The dust bin of a robot vacuum lifts straight out by hand. When it is put back, its air inlet must seal against the duct below.

- Duct side: a flat plastic roof. The opening is edged by a rubber bead, 65.4 × 17.4 mm and 1.2 high. From the bead's centre the roof reaches 40 mm to each side, 14.7 back and 19.7 forward.
- Bin side: a flat underside, 2.4 mm above the roof when the bin is home, with a 60 × 12 mm inlet over the same centre.
- Suction up to 20 kPa, with dusty air.
- The bin is removed about once a week and should drop in under little force.
- Quantity: 300,000 a year.

Both faces are flat and close squarely, so a flat frame of soft foam is enough. It is cut from self-adhesive sheet with a steel-rule die, which costs little and needs no mould. It stays on the roof when the bin leaves.

The sheet is 3.5 mm thick. In the 2.4 mm gap it is squeezed by 1.1 mm, or 31%, which takes up moulding tolerances without holding the bin up.

The hole is 66 × 18 mm. It clears the rubber bead by 0.3 mm all round, so the foam lies flat on the roof.

The outside is 73 × 26 mm, which leaves a frame 3.5 mm wide at the ends and 4 along the sides. Suction pulls the frame inward with 0.02 × 2.4 = 0.05 N per millimetre of length, which the adhesive under that width holds easily. Rounded corners keep the narrow frame from tearing when it is peeled from its liner.

The part in build123d (millimetres):

```python
"""Inlet gasket."""

from functools import cache
from build123d import *

DRAFT = 0.6


def poly(points, r=0):
    points = list(points)
    if sum(a[0] * b[1] - a[1] * b[0] for a, b in zip(points, points[1:] + points[:1])) < 0:
        points.reverse()
    face = Face(Wire.make_polygon(points))
    return face.fillet_2d(r, face.vertices()) if r else face


def rect(x0, x1, y0, y1, r=0, grow=0):
    (x0, x1), (y0, y1) = sorted((x0, x1)), sorted((y0, y1))
    return poly([(x0 - grow, y0 - grow), (x1 + grow, y0 - grow), (x1 + grow, y1 + grow), (x0 - grow, y1 + grow)], r)


def oblong(w, h, at=(0, 0), r=0):
    return rect(at[0] - w / 2, at[0] + w / 2, at[1] - h / 2, at[1] + h / 2, r)


def prism(outlines, z0, z1, draft=DRAFT, on=Plane.XY):
    """Solids that have the outlines at z0 and narrow by the draft toward z1; walls up to 3 deep stay straight."""
    solids = []
    for face in outlines if isinstance(outlines, list) else outlines.faces():
        solid = Solid.extrude(face.moved(Pos(0, 0, z0)), (0, 0, z1 - z0))
        if draft and (abs(z1 - z0) > 3 or draft != DRAFT):
            solid = solid.draft([f for f in solid.faces() if abs(f.normal_at().Z) < 0.5], Plane((0, 0, z0), z_dir=(0, 0, z1 - z0)), draft)
        solids.append(solid.moved(on.location))
    return solids[0] if len(solids) == 1 else Compound(solids)


def boss(outlines, z0, z1, draft=DRAFT, on=Plane.XY):
    add(prism(outlines, z0, z1, draft, on))


GASKET_T = 3.5
INLET_GASKET = (73, 26, 66, 18)


def foam_frame(w, h, hole_w, hole_h):
    with BuildPart() as p:
        boss(oblong(w, h, r=3) - oblong(hole_w, hole_h, r=2), 0, GASKET_T)
    return p.part


@cache
def make_inlet_gasket():
    return foam_frame(*INLET_GASKET)


result = make_inlet_gasket()
```
